Two parallel beams carry a chain drive that hangs out ahead of a carrier's nose. This part is one beam; both should be alike.

Datum: the vehicle's middle along it (y, nose negative), the centre line across, and the tops of the beam's supports.
- Supports, 100 mm long, lie at y = -1,690, -730 and +730. The beams' middles are 326 mm from the centre line.
- The driving sprocket is at y = -2,670. Its chain's upper run lies 240 mm up and 175 mm to one side, and pulls with up to 56 kN. The lower run's underside passes 75 mm up, on slides carried from the beam.
- A hood lies against the outer side, with M6 screws 17 mm up at y = -1,834, -2,235, -2,630 and -2,765.
- A chain guard has M6 screws on top, 296 mm from the centre line, at y = -1,170, -535, 100 and 650.
- The motor's plate needs 240 mm clear on each side of the centre line.
- 24 a year.

The chain's pull passes high above the beam and tries to bend the overhang upward. With a 60 mm high beam the lever to its middle is 210 mm: 56 x 0.21 = 11.8 kN m. The nearer beam takes (326 + 175) / 652, or 77% of it, 9.0 kN m.

A hollow section of 120 x 60 x 6 mm would reach about 250 MPa with the direct pull, more than I want beside welds if the full pull recurs. Solid 120 x 60 mm flat bar in S355 stays at 9,000,000 / 72,000 + 6 = 131 MPa. Its top stays 15 mm below the lower run, which is room for the slides, and it leaves 266 mm clear for the motor's plate.

The bar is only sawn to 3,565 mm, drilled and tapped. Solid steel also takes blind M6 threads, 13 mm deep, anywhere. The hood's threads are on both sides, so one beam serves left and right. Two M8 threads are in the underside near the tip.

The part in CadQuery (millimetres):

```python
"""Head beam."""

import cadquery as cq

THIN = 2
HOOD_W = 776
HOOD_SCREW_YS, HOOD_SCREW_Z = (-1834, -2235, -2630, -2765), 1015
BEAM_Z = 245
BEAM = (150, 250, 8)
BEAM_TOP = BEAM_Z + BEAM[1]
PLATE = 20
CROSS_Y, CROSS_TOP = 730, BEAM_TOP + BEAM[1]
SLIDE_PAD, SHIM, SHOE = (300, 150, 10), 1, (200, 200, 22)
SHOE_Z = CROSS_TOP + PLATE + SHIM + SLIDE_PAD[2]
CARRIER = (120, 160, 6)
RAIL_Z0 = SHOE_Z + SHOE[2] + CARRIER[1]
RISER = (100, 40)
HEAD, HEAD_Y0, HEAD_Y1 = (120, 60), -2785, CROSS_Y + RISER[0] / 2  # the rear ends are flush with the rearmost supports
HEAD_X, HEAD_Z = HOOD_W / 2 - THIN - HEAD[0] / 2, RAIL_Z0 + RISER[1]
HEAD_HOLES_Y = -2620
CHAIN_X = -175
SLIPPER_YS = (-1930, -1170, -535, 100)
ANCHOR = (190, 160, 20)
CHAIN_GUARD_X = ANCHOR[0] / 2 + 6
CHAIN_GUARD_SCREW_X = CHAIN_GUARD_X + 20
CHAIN_GUARD_SCREW_YS = (*SLIPPER_YS[1:], 650)
G38 = 16.66
G1 = 33.25
PITCHES = {3: 0.5, 4: 0.7, 5: 0.8, 6: 1, 8: 1.25, 10: 1.5, 12: 1.75, 16: 2, 20: 2.5, G38: 1.337, G1: 2.309}


def level(z, down=False):
    return cq.Plane((0, 0, z), (1, 0, 0), (0, 0, -1 if down else 1))


def core(d):
    return round((d - PITCHES[d]) * 4 + 0.01) / 4 if d > 13 else round((d - PITCHES[d]) * 10 + 0.01) / 10


def tap(d, spots, plane, depth):
    """Blind tapped holes, drilled three pitches deeper than the thread."""
    c, drilled = core(d), depth + 3 * PITCHES[d]
    hole = (
        cq.Workplane("XZ")
        .polyline([(0, 0), (d / 2, 0), (d / 2, -depth), (c / 2, -depth), (c / 2, -drilled), (0, -drilled - 0.3 * c)])
        .close()
        .revolve(360, (0, 0), (0, 1))
        .val()
    )
    return cq.Workplane(plane).pushPoints(spots).eachpoint(lambda loc: hole.moved(loc), True)


def make_head_beam():
    """Solid, for the moment of the chain's pull.

    The origin is the bar's middle, at y = -1002.5 on the vehicle and 30 above the supports' tops. x runs toward the tail and z up;
    on the beam nearer the chain, the chain lies toward -y. The constants' heights count from the floor, where the supports' tops are at 998.
    """
    middle = (HEAD_Y0 + HEAD_Y1) / 2
    beam = cq.Workplane("XY").box(HEAD_Y1 - HEAD_Y0, *HEAD)
    for side in (-1, 1):
        plane = cq.Plane((0, side * HEAD[0] / 2, HOOD_SCREW_Z - HEAD_Z - HEAD[1] / 2), (1, 0, 0), (0, side, 0))
        beam = beam.cut(tap(6, [(y - middle, 0) for y in HOOD_SCREW_YS], plane, 13))
    beam = beam.cut(tap(8, [(HEAD_HOLES_Y - middle, s * 35) for s in (-1, 1)], level(-HEAD[1] / 2, down=True), 16))
    guard_spots = [(y - middle, CHAIN_GUARD_SCREW_X - CHAIN_X - HEAD_X) for y in CHAIN_GUARD_SCREW_YS]
    return beam.cut(tap(6, guard_spots, level(HEAD[1] / 2), 13))


result = make_head_beam()
```
